- Carries an ER16 collet and nut in a BT30 spindle; 5,000 a year. Positions are in mm from the gauge line, plus toward the cutter.
- Spindle: 7:24 taper, 31.75 across at 0, back to −48.4. Flange 46 across, 2 to 22. Gripper groove 60°, 8 wide, root 38 across, at 13.6. Two opposite key slots, 16.1 wide, floors 16.3 from the axis.
- Pull stud, from the tail: 12.5 pilot 7 deep, M12 to 24 at least; pulls 6 kN.
- Collet: 8° a side, 16 across at the nose face, 46.7; clear 22 deep.
- Nut: M22 x 1.5; its back comes to 34.6; pulls 16 kN forward.
- Depth stop: M10 screw, 10 long, back face anywhere from 2 to 15.9.
- Side force 1,000 N at 57.
- Coolant at 20 bar runs from tail to collet; taper and seat wear at every change.

Taper and seat need a hard skin over a tough core, so the body is 20MnCr5, turned from bar, case hardened to 58 HRC and then ground. The threads are masked, because carbon would make their crests brittle.

Grinding shapes several details. A 31 mm neck lets the wheel run off the taper, and the pilot ends in a 13.2 mm relief. The nose thread stops at an undercut 19.8 mm across, with a 0.6 mm root radius. The shoulder stands at 33.7, which leaves the nut 0.9 mm.

Along the axis that undercut is the weak section, with 3.5 mm of wall over the seat. The nut's pull gives 16,000 / 178 = 90 MPa and the side force 21,400 / 626 = 34 MPa, both low for this steel.

The stud's hole and the stop's hole end in drill points 5 mm apart, joined by a 6 mm coolant passage. The key slots end round at 19, as the milling cutter leaves them, with a lead-in for the keys.

The part in OpenSCAD (millimetres):

```openscad
// Body.

$fn = 96;
eps = 0.01;

GAUGE_D = 31.75;
TAPER = 7 / 24;
TAIL_Z = -48.4;
TAIL_CHAMFER = 0.6;
NECK_D = 31;
NECK_Z = 0.9;
NECK_FILLET = 0.5;
FLANGE_D = 46;
FLANGE_BACK = 2;
FLANGE_FRONT = 22;
FLANGE_CHAMFER = 0.8;
VEE_Z = 13.6;
VEE_W = 8;
VEE_ROOT_D = 38;
VEE_ANGLE = 60;
SLOT_W = 16.1;
SLOT_FLOOR = 16.3;
SLOT_END = 19;
SLOT_FILLET = 0.5;
SLOT_LEAD = 0.5;
SLOT_CHAMFER = 1;
PILOT_D = 12.5;
PILOT_DEPTH = 7;
PILOT_CHAMFER = 0.5;
PILOT_RELIEF_D = 13.2;
PILOT_RELIEF_W = 1.5;
STUD_D = 12;
STUD_DEPTH = 30;
STUD_CORE_D = 10.2;
STUD_CORE_DEPTH = 34;
PASSAGE_D = 6;
DRILL_POINT = 140;
GAUGE_L = 57;
NOSE_D = 28;
NOSE_FILLET = 1.5;
SHOULDER_CHAMFER = 0.4;
THREAD_D = 22;
THREAD_L = 13;
THREAD_CHAMFER = 1;
UNDERCUT_D = 19.8;
UNDERCUT_W = 3;
UNDERCUT_FILLET = 0.6;
SEAT_D = 16;
SEAT_ANGLE = 8;
CAVITY_D = 10.5;
CAVITY_DEPTH = 22;
STOP_D = 10;
STOP_THREAD_Z = -2;
STOP_CORE_D = 8.5;
STOP_CORE_Z = -6;
COLLET_GAUGE = 10.3;
SEAT_SLOPE = tan(SEAT_ANGLE);
VEE_ROOT_W = VEE_W - (FLANGE_D - VEE_ROOT_D) * tan(VEE_ANGLE / 2);
NOSE_Z = GAUGE_L - COLLET_GAUGE;
SHOULDER_Z = NOSE_Z - THREAD_L;
THREAD_Z = SHOULDER_Z + UNDERCUT_W;
UNDERCUT_DEPTH = (THREAD_D - UNDERCUT_D) / 2;
SEAT_END = NOSE_Z - (SEAT_D - CAVITY_D) / 2 / SEAT_SLOPE;

// Radius of the spindle taper.
function taper_r(z) = (GAUGE_D + TAPER * z) / 2;

// Points of an arc about (x, y), from angle a to angle b.
function arc(x, y, r, a, b, n = 16) =
    [for (i = [0:n]) let (t = a + (b - a) * i / n) [x + r * cos(t), y + r * sin(t)]];

rim = FLANGE_D / 2;
root = VEE_ROOT_D / 2;
nose = NOSE_D / 2;
pilot_end = TAIL_Z + PILOT_DEPTH;
point = 2 * tan(DRILL_POINT / 2);

// Taper, neck, flange with gripper groove, nose and thread
module outside() {
    taper_angle = atan(TAPER / 2);
    rotate_extrude()
        polygon(concat(
            [[0, TAIL_Z],
             [taper_r(TAIL_Z) - TAIL_CHAMFER, TAIL_Z],
             [taper_r(TAIL_Z) + TAIL_CHAMFER * sin(taper_angle), TAIL_Z + TAIL_CHAMFER * cos(taper_angle)],
             [taper_r(0), 0],
             [NECK_D / 2, NECK_Z]],
            arc(NECK_D / 2 + NECK_FILLET, FLANGE_BACK - NECK_FILLET, NECK_FILLET, 180, 90),
            [[rim - FLANGE_CHAMFER, FLANGE_BACK],
             [rim, FLANGE_BACK + FLANGE_CHAMFER],
             [rim, VEE_Z - VEE_W / 2],
             [root, VEE_Z - VEE_ROOT_W / 2],
             [root, VEE_Z + VEE_ROOT_W / 2],
             [rim, VEE_Z + VEE_W / 2],
             [rim, FLANGE_FRONT - FLANGE_CHAMFER],
             [rim - FLANGE_CHAMFER, FLANGE_FRONT]],
            arc(nose + NOSE_FILLET, FLANGE_FRONT + NOSE_FILLET, NOSE_FILLET, 270, 180),
            [[nose, SHOULDER_Z - SHOULDER_CHAMFER],
             [nose - SHOULDER_CHAMFER, SHOULDER_Z]],
            arc(UNDERCUT_D / 2 + UNDERCUT_FILLET, SHOULDER_Z + UNDERCUT_FILLET, UNDERCUT_FILLET, 270, 180),
            [[UNDERCUT_D / 2, THREAD_Z - UNDERCUT_DEPTH],
             [THREAD_D / 2, THREAD_Z],
             [THREAD_D / 2, NOSE_Z - THREAD_CHAMFER],
             [THREAD_D / 2 - THREAD_CHAMFER, NOSE_Z],
             [0, NOSE_Z]]
        ));
}

// Pull stud seat
module stud_seat() {
    rotate_extrude()
        polygon([
            [0, TAIL_Z - eps],
            [PILOT_D / 2 + PILOT_CHAMFER, TAIL_Z - eps],
            [PILOT_D / 2 + PILOT_CHAMFER, TAIL_Z],
            [PILOT_D / 2, TAIL_Z + PILOT_CHAMFER],
            [PILOT_D / 2, pilot_end - PILOT_RELIEF_W],
            [PILOT_RELIEF_D / 2, pilot_end - PILOT_RELIEF_W],
            [PILOT_RELIEF_D / 2, pilot_end],
            [STUD_D / 2, pilot_end],
            [STUD_D / 2, TAIL_Z + STUD_DEPTH],
            [STUD_CORE_D / 2, TAIL_Z + STUD_DEPTH],
            [STUD_CORE_D / 2, TAIL_Z + STUD_CORE_DEPTH],
            [0, TAIL_Z + STUD_CORE_DEPTH + STUD_CORE_D / point]
        ]);
}

// Collet seat and stop screw thread
module collet_seat() {
    rotate_extrude()
        polygon([
            [0, STOP_CORE_Z - STOP_CORE_D / point],
            [STOP_CORE_D / 2, STOP_CORE_Z],
            [STOP_CORE_D / 2, STOP_THREAD_Z],
            [STOP_D / 2, STOP_THREAD_Z],
            [STOP_D / 2, NOSE_Z - CAVITY_DEPTH],
            [CAVITY_D / 2, NOSE_Z - CAVITY_DEPTH],
            [CAVITY_D / 2, SEAT_END],
            [SEAT_D / 2, NOSE_Z],
            [SEAT_D / 2, NOSE_Z + eps],
            [0, NOSE_Z + eps]
        ]);
}

// Round cutter with a filleted tip
module mill(r) {
    rotate_extrude()
        polygon(concat(
            [[0, 0]],
            arc(r - SLOT_FILLET, SLOT_FILLET, SLOT_FILLET, 270, 360),
            [[r, rim], [0, rim]]
        ));
}

// Drive slot, with a lead-in for the spindle's keys and a chamfer at the round end
module slot() {
    end = SLOT_END - SLOT_W / 2;
    lead_r = 2 * SLOT_FILLET;
    lead = SLOT_W / 2 + FLANGE_BACK + SLOT_LEAD - lead_r * sqrt(2);

    rotate([90, 0, 90]) {
        translate([0, 0, SLOT_FLOOR]) {
            hull()
                for (y = [0, end])
                    translate([0, y, 0]) mill(SLOT_W / 2);
            // 45 degree flanks of the lead-in
            hull()
                for (p = [[-lead, 0], [lead, 0], [0, lead]])
                    translate(p) mill(lead_r);
        }
        translate([0, end, rim - SLOT_CHAMFER - eps])
            cylinder(h = SLOT_W / 2 + eps, r1 = SLOT_W / 2 - eps, r2 = SLOT_W);
    }
}

difference() {
    outside();
    stud_seat();
    collet_seat();
    cylinder(h = 2 * GAUGE_L, d = PASSAGE_D, center = true);  // coolant passage
    for (a = [0, 180])
        rotate([0, 0, a]) slot();
}
```
